A thyristor module that switches 31 A for a furnace needs cooling to about 0.7 K/W, in air that fans draw upwards through the electrical base. The module's foot is 60 mm wide and 105 mm high, with M4 screws 93 mm apart on its upright centre line that reach 7 mm into the cooler; below it a 2 mm bracket laps the lowest 22 mm of the same flat face, with M4 screws 112 mm apart, 11 mm above the lower end, that reach 8 mm in. The cooler's lower end hangs 30 mm above the floor, a deck closes the space at 271 mm, and wiring runs 87 mm to one side of the centre line; the air is dry, and 300 are needed a year.

Rising air wants straight upright fins, and a constant section with straight fins is an extrusion. It is 6063-T6 aluminium, sawn to 160 mm, tapped and anodised black.

**Fins.** Twelve fins, 34 mm deep and 3 mm thick, give 12 × 2 × 34 × 160 mm = 0.13 m² of surface; the bare back of a plate this size has 0.025 m². At some 11 W/m²K that makes 0.7 K/W, an estimate to be tested. Gaps of 11 mm leave the air an easy way through.

**Base.** It is 8 mm thick, which the longest screws just use up.

**Threads.** The fins are 14 mm apart, and their even number puts a gap on the centre line. The bracket's 112 mm is eight pitches, so all four threads run out into gaps and never into a fin.

**Size.** The length holds the bracket's 22 mm and, 5.5 mm above it, the module's foot. The 157 mm width stays 8 mm clear of the wiring.

CAD program (FreeCAD, mm):

```python
"""Heat sink, drawn lying on its fin tips, with the module's flat face on top.

Y runs up the cooler from the middle of its length; its lower end is at y = -80.
"""

import FreeCAD as App
import Part
from FreeCAD import Vector

SIDES = (-1, 1)
SINK_L = 160
SINK_H = 42
SINK_TOP = 8
FIN_T = 3
FIN_PITCH = 14
FINS = 12
SINK_LAP = 22
SINK_SCREWS = 8 * FIN_PITCH
THYRISTOR_SCREWS = 93


def grid(x_pitch, y_pitch, columns=2, rows=2):
    return [((i - (columns - 1) / 2) * x_pitch, (j - (rows - 1) / 2) * y_pitch) for i in range(columns) for j in range(rows)]


SINK_THREADS = [(s * SINK_SCREWS / 2, (SINK_LAP - SINK_L) / 2) for s in SIDES]


def sink_section():
    width = (FINS - 1) * FIN_PITCH + FIN_T
    y = -SINK_L / 2
    root = SINK_H - SINK_TOP
    points = []
    for i in range(FINS):
        x = -width / 2 + i * FIN_PITCH
        points += [Vector(x, y, root), Vector(x, y, 0), Vector(x + FIN_T, y, 0), Vector(x + FIN_T, y, root)]
    # The outer fins run straight up to the top face
    points = points[1:-1] + [Vector(width / 2, y, SINK_H), Vector(-width / 2, y, SINK_H)]
    return Part.Face(Part.makePolygon(points + points[:1]))


sink = sink_section().extrude(Vector(0, SINK_L, 0))

# Each hole goes through the top plate into a gap between fins
holes = [Part.makeCylinder(4 / 2, 2 * SINK_H, Vector(x, y, 0)) for x, y in grid(0, THYRISTOR_SCREWS, 1, 2) + SINK_THREADS]
sink = sink.cut(holes)

result = sink
Part.show(result)
```
